The welding head is a tall box round a sliding ram. Two aluminium side walls stand on a back plate, and an air cylinder on top pushes up on them with as much as 4.7 kN. The front is still open: design the part that ties the walls' front edges together.

Datum: the top of the walls, midway between them, on their front edges.
- The walls are 12 mm thick, with inner faces 53 mm either side of the middle, and 368 mm high. Their edges can be tapped.
- The ram slides 2 mm behind the front edges, so nothing may stick out at the back.
- A thin cover lies flat over the front and is held by four M5 screws, 44 mm either side of the middle, 11 and 357 mm below the top.

The head rides on a carriage, so mass counts. Fitters take this part off to reach the ram. Twelve machines a year, one each.

To keep the walls from spreading or leaning, the part must span both edges over their full height. A flat plate, 130 x 368 mm, does that and closes the box. Aluminium 6061-T6 keeps the head light; the plate weighs about 1.3 kg.

The cover lies flat on it, so no screw head may stand proud. Six M6 screws, three to each wall at 38, 184 and 330 mm below the top, sit in counterbores 6.5 mm deep, half a millimetre more than their heads. That sets the thickness at 10 mm, which leaves 3.5 mm under each head.

The same 10 mm gives the cover's M5 screws enough thread without reaching the ram. All screws enter from the front, so the plate lifts off for service. It is milled in two set-ups.

CAD program (CadQuery, mm):

```python
"""Head front. The origin lies on the ram's axis, 47 mm behind the brief's datum; y points to the back and z up."""

import cadquery as cq

CLEAR = {3: 3.4, 4: 4.5, 5: 5.5, 6: 6.6, 8: 9, 10: 11, 16: 17.5}
SINK_D = {4: 8, 5: 10, 6: 11, 8: 15, 10: 18}
RAM_W = 90
WALL_T = 12
WALL_IN = 53
WALL_Z = (1412, 1780)
FRONT_T = 10
WALL_FRONT, WALL_SCREW = -RAM_W / 2 - 2, 58.5
WALL_FRONT_Z = (1450, 1596, 1742)
HEAD_COVER_HOLES = [(x, z) for x in (-44, 44) for z in (1423, 1769)]


def make_head_front():
    # Sketch heights are the machine's; the piece's origin is at the top of the wall.
    wall_holes = [(x, z) for x in (-WALL_SCREW, WALL_SCREW) for z in WALL_FRONT_Z]
    return (
        cq.Workplane("XZ", origin=(0, WALL_FRONT, -WALL_Z[1]))
        .moveTo(0, sum(WALL_Z) / 2)
        .rect(2 * (WALL_IN + WALL_T), WALL_Z[1] - WALL_Z[0])
        .extrude(FRONT_T)
        .faces("<Y")
        .workplane(origin=(0, 0, -WALL_Z[1]))
        .pushPoints(wall_holes)
        .cboreHole(CLEAR[6], SINK_D[6], 6.5)
        .pushPoints(HEAD_COVER_HOLES)
        .hole(5)
    )


result = make_head_front()
```
